- Carries a drone's rotor motor at the end of a tubular arm.
- Datum: motor axis z crossing the arm's axis x; the arm comes from −x.
- Arm: tube 30 mm outside, 28 mm inside, ending at x = −50. It has two opposite 3.1 mm holes for M3 screws at x = −92, on a line midway between +y and +z.
- Motor: flat foot at z = 11, with M3 threads at x = ±16.6, y = ±6.9. Its shaft end and retaining ring reach 2.5 mm below the foot, within a 19 mm circle.
- Three motor leads come down near x = −39 and continue inside the tube. A rubber seal, 24 mm across and 4 mm long, closes round them from x = −100 to −96.
- The turning rotor's lower edge is at z = 19, out to 47 mm radius.
- Loads: 73 N upward along z and 3 N m about it.
- Rain must be able to drain.
- Quantity: 600 a year.

Almost everything here is round about the arm's axis, so the mount starts as 30 mm bar in 6061-T6, turned and bored, and is then milled for the motor.

A 27.9 mm spigot reaches 50 mm into the tube, with 0.1 mm for adhesive. Screws near its end fix the angle, because that angle sets the rotor's lean. At the tube's mouth the lift makes only 73 N × 50 mm = 3.7 N m, so the spigot can be bored to 24 mm for the leads.

The seat is a flat milled at z = 11. On a 30 mm bar it is 20.4 mm wide, just enough for screws at y = ±6.9. Their heads sink from below to z = 7.2, which leaves 3.8 mm of metal under the motor's foot. A 19 mm pocket, 3.5 mm deep, clears the shaft end and ring.

The leads rise through a 24 × 13 mm slot beside the seat. A crosswise window opens the bore to both sides, so water runs out of the outer part. Rain that falls in through the slot can't get there: the 16 mm bore begins with a step at x = −24, and behind it water would stand up to 4 mm deep, about 3 ml, under the leads. A 5 mm drain hole through the underside at x = −44, y = 0 lets it out at the bottom of the 24 mm bore. The tube ends at x = −50, so it doesn't cover the hole. The outer end steps down to a 21 mm nose.

The model, in build123d:

```python
"""Motor mount."""

import math
from build123d import *

TUBE_D, TUBE_WALL = 30, 1
BOND = 0.1  # play for adhesive, on the diameter
M3_CLEAR = 3.4
MOUNT_START, MOUNT_COLLAR, MOUNT_END, MOUNT_NOSE, NOSE_D = -100, -50, 22, 36, 21
MOUNT_FLAT, MOUNT_FLAT_FROM, MOUNT_PIN, MOUNT_SEAT = 11, -38, -92, 7.2
SPIGOT_D, SPIGOT_BORE = TUBE_D - 2 * TUBE_WALL - BOND, 24
MOUNT_BORES = [(16, 33), (20, -24), (SPIGOT_BORE, -40)]  # diameter and end
MOTOR_PCD = 36
SPOKES = 8
M3_HEAD_ROOM = 6.2
UP, DOWN = (Align.CENTER, Align.CENTER, Align.MIN), (Align.CENTER, Align.CENTER, Align.MAX)
FLIP = Rot(180, 0, 0)
TO_X = Rot(0, 90, 0)
SIDES = (1, -1)


def polar(r, angle):
    return r * math.cos(math.radians(angle)), r * math.sin(math.radians(angle))


def outline(points, mode=Mode.ADD):
    """A polygon, laid anticlockwise."""
    area = sum(a[0] * b[1] - a[1] * b[0] for a, b in zip(points, points[1:] + points[:1]))
    return Polygon(*(points if area > 0 else points[::-1]), align=None, mode=mode)


def holes(places, d, depth):
    with Locations(*places):
        Cylinder(d / 2, depth, align=DOWN, mode=Mode.SUBTRACT)


def turned(profile):
    """A body of revolution about z from (radius, z) corners."""
    with BuildPart() as body:
        with BuildSketch(Plane.XZ):
            outline(profile)
        revolve(axis=Axis.Z)
    return body.part


def across(x, d, roll=0):
    """Two opposite places on a round of that diameter along x."""
    return [Pos(x, 0, 0) * Rot(roll + turn, 0, 0) * Pos(0, 0, d / 2) for turn in (0, 180)]


MOUNT_SCREWS = across(MOUNT_PIN, TUBE_D, -45)
MOUNT = [(0, MOUNT_START), (SPIGOT_D / 2 - 0.6, MOUNT_START), (SPIGOT_D / 2, MOUNT_START + 1), (SPIGOT_D / 2, MOUNT_COLLAR), (TUBE_D / 2, MOUNT_COLLAR), (TUBE_D / 2, MOUNT_END), (NOSE_D / 2, MOUNT_END + 3), (NOSE_D / 2, MOUNT_NOSE - 2), (NOSE_D / 2 - 2, MOUNT_NOSE), (0, MOUNT_NOSE)]
MOTOR_SCREWS = [polar(MOTOR_PCD / 2, turn + s * 180 / SPOKES) for turn in (0, 180) for s in SIDES]
CLIP_ROOM, LEAD_SLOT = (19, 3.5), (-37, 24, 13)
DRAIN_X, DRAIN_D = -44, 5  # between the tube's end and the end of the 24 mm bore

with BuildPart() as mount:
    add(turned(MOUNT), rotation=(0, 90, 0))
    spigot_end = Pos(MOUNT_START, 0, 0) * TO_X * FLIP
    for d, end in MOUNT_BORES:
        holes([spigot_end], d, end - MOUNT_START)
    with Locations((MOUNT_FLAT_FROM + 50, 0, MOUNT_FLAT)):
        Box(100, TUBE_D, 10, align=UP, mode=Mode.SUBTRACT)
    with BuildSketch():  # the leads rise to the stator
        with Locations((LEAD_SLOT[0], 0)):
            SlotOverall(*LEAD_SLOT[1:])
    extrude(amount=TUBE_D, mode=Mode.SUBTRACT)
    with BuildSketch(Plane.XZ):
        with Locations((0, -2.5)):
            RectangleRounded(23, 15, 5.5)
    extrude(amount=TUBE_D, both=True, mode=Mode.SUBTRACT)
    holes([(0, 0, MOUNT_FLAT)], *CLIP_ROOM)
    holes([(x, y, MOUNT_FLAT) for x, y in MOTOR_SCREWS], M3_CLEAR, 10)
    holes([(x, y, MOUNT_SEAT) for x, y in MOTOR_SCREWS], M3_HEAD_ROOM, 25)
    holes(MOUNT_SCREWS[:1], 3, TUBE_D)
    holes([(DRAIN_X, 0, 0)], DRAIN_D, TUBE_D)  # lets out the rain that falls in by the lead slot

result = mount.part
```
